This part stands still on top of a column and holds the bearings of a slewing jib. Heights are from its lower end.

- Two taper roller cups, 110 mm outside and 19 mm high, backs facing each other at 46 and 166.
- A 110 × 12 shaft seal, top face at 206.
- A flange plate, 130 mm bore, between 10 and 25, joined for good. The end below it centres in another 130 mm bore.
- A brake disc, 130 mm bore, underside at 200, with four M8 threads on a 173 mm circle; it brings 250 Nm.
- A closing cap, 128 mm across, under the end, with four 4.5 mm holes on a 120 mm circle.
- An M6 grease nipple at 75.

The jib's flange turns above 215. The bearings bring 3.5 kNm of tilt and 2.1 kN down. Dusty workshop; 200 a year.

Everything here is round about one axis, so the housing is turned from hollow S355 bar, which also welds well to the flange plate. Welding pulls the bore out of true, so the cups' seats are ground afterwards, to 109.96 mm for a press fit.

A 98 mm neck between the seats leaves 6 mm shoulders behind both cups. The body is 156 mm across from 25 mm up, so the lower cup, which starts at 27, has the full wall round it. Below that a 129.6 mm spigot fits both flange bores. Even there the tilt gives only 3.5 kNm ÷ 103,000 mm³ = 34 MPa.

Near the top a collar, 190 mm across and 17 mm thick, carries the disc. Its four 9 mm holes take screws from below. A 7 mm high register centres the disc. The cap's M4 threads go into the spigot's end face.

The part in CadQuery (millimetres):

```python
"""Head housing."""

import cadquery as cq

FLANGE_BORE = 130


class MAIN:
    od, foot, height, outer, low, high, neck = 110, 2530, 207, 156, 46, 166, 98
    seal_od, cap_pcd, cap_screw = 110, 120, 4


CUP_FIT = 0.04
PILOT_PLAY = 0.4
LEAD_IN = 1
CAP_THREAD_L = 10
HEAD_SPIGOT_L, COLLAR_D, COLLAR_T, COLLAR_PCD, COLLAR_CLOCK = 25, 190, 17, 173, 22
NIPPLE_Z = 2605
MAIN_DISC_Z = 2730
PITCH = {4: 0.7, 5: 0.8, 6: 1, 8: 1.25, 10: 1.5, 12: 1.75, 16: 2, 20: 1.5, 24: 1.5, 32: 1.5}
CORE = {4: 3.3, 5: 4.2, 6: 5, 8: 6.8, 10: 8.5, 12: 10.2, 16: 14, 20: 18.5}
CLEAR = {4: 4.5, 5: 5.5, 6: 6.6, 8: 9, 10: 11, 12: 13.5}


def housing_bore(p):
    """From the top down: the seal's seat and the two cups' seats"""
    seal, seat, neck = (p.seal_od - CUP_FIT) / 2, (p.od - CUP_FIT) / 2, p.neck / 2
    return [(seal + LEAD_IN, p.height), (seal, p.height - LEAD_IN), (seat, p.high), (neck, p.high),
            (neck, p.low), (seat, p.low), (seat, LEAD_IN), (seat + LEAD_IN, 0)]


def head_housing_section():
    spigot, body, collar, seat = (FLANGE_BORE - PILOT_PLAY) / 2, MAIN.outer / 2, COLLAR_D / 2, MAIN_DISC_Z - MAIN.foot
    return [(spigot - LEAD_IN, 0), (spigot, LEAD_IN), (spigot, HEAD_SPIGOT_L), (body, HEAD_SPIGOT_L), (body, seat - COLLAR_T),
            (collar - LEAD_IN, seat - COLLAR_T), (collar, seat - COLLAR_T + LEAD_IN), (collar, seat), (spigot, seat),
            (spigot, MAIN.height - LEAD_IN), (spigot - LEAD_IN, MAIN.height), *housing_bore(MAIN)]


housing = cq.Workplane("XZ").polyline(head_housing_section()).close().revolve(360, (0, 0, 0), (0, 1, 0))

collar_holes = (
    cq.Workplane("XY", origin=(0, 0, MAIN_DISC_Z - MAIN.foot))
    .polarArray(COLLAR_PCD / 2, COLLAR_CLOCK, 360, 4)
    .circle(CLEAR[8] / 2)
    .extrude(-COLLAR_T)
)
housing = housing.cut(collar_holes)

# Tapped holes, drilled three pitches deeper than the thread.
cap_places = cq.Workplane("XY").polarArray(MAIN.cap_pcd / 2, 45, 360, 4)
cap_threads = cap_places.circle(MAIN.cap_screw / 2).extrude(CAP_THREAD_L)
cap_cores = cap_places.circle(CORE[MAIN.cap_screw] / 2).extrude(CAP_THREAD_L + 3 * PITCH[MAIN.cap_screw])
housing = housing.cut(cap_threads).cut(cap_cores)

nipple = (MAIN.outer / 2, 0, NIPPLE_Z - MAIN.foot)
housing = housing.cut(cq.Workplane("YZ", origin=nipple).circle(6 / 2).extrude(-CAP_THREAD_L))
housing = housing.cut(cq.Workplane("YZ", origin=nipple).circle(CORE[6] / 2).extrude(-MAIN.outer / 2))

result = housing
```
